Bobbins on a coil winder are clamped along a 16 mm arbor by an M10 nut, 8.4 mm high, which the operator undoes every few minutes and tightens to 5 N m, about 2,500 N of clamping force. When the spindle brakes, the coil's inertia can drag the last spacer ring round with up to 3.4 N m, and a part between ring and nut must keep that from loosening the nut. The ring has a 16 mm bore and is 20 mm outside; from its end face the arbor's thread reaches out 13 mm, with two flats 8 mm apart along all of that length. 500 machines a year need one each.

If the ring could turn the nut, a braked coil would undo its own clamp. So the washer is locked to the arbor: its hole is 10.2 mm round with two flats 8.2 mm apart, and the ring's drag goes into the arbor.

That drag bears on the corners of the flats, about 6 mm apart: 3.4 N m / 0.006 m = 570 N at each side. I use spring steel, so that these corners are not beaten out over many bobbin changes. It is laser-cut, tumbled and blackened.

The washer also bridges the step from the nut to a ring that bears only outside 16 mm. At 3 mm thick it bends with 2,500 / 2π × 2.4 / (4.9 × 3² / 6) = 130 MPa. With the nut it takes up 11.4 of the 13 mm of thread. Its 20 mm diameter matches the ring, so no edge stands out.

CAD program (OpenSCAD, mm):

```openscad
// Arbor washer.

$fn = 96;

ARBOR_COLLAR = [20, 4];
ARBOR_THREAD = 10;
ARBOR_FLATS = 8;
ARBOR_WASHER_T = 3;  // a washer on two flats keeps a braked coil from undoing the nut, which takes 5 N m

module washer() {
    linear_extrude(ARBOR_WASHER_T)
        difference() {
            circle(ARBOR_COLLAR[0] / 2);
            intersection() {
                circle(ARBOR_THREAD / 2 + 0.1);
                square([ARBOR_FLATS + 0.2, 2 * ARBOR_THREAD], center = true);
            }
        }
}

washer();
```
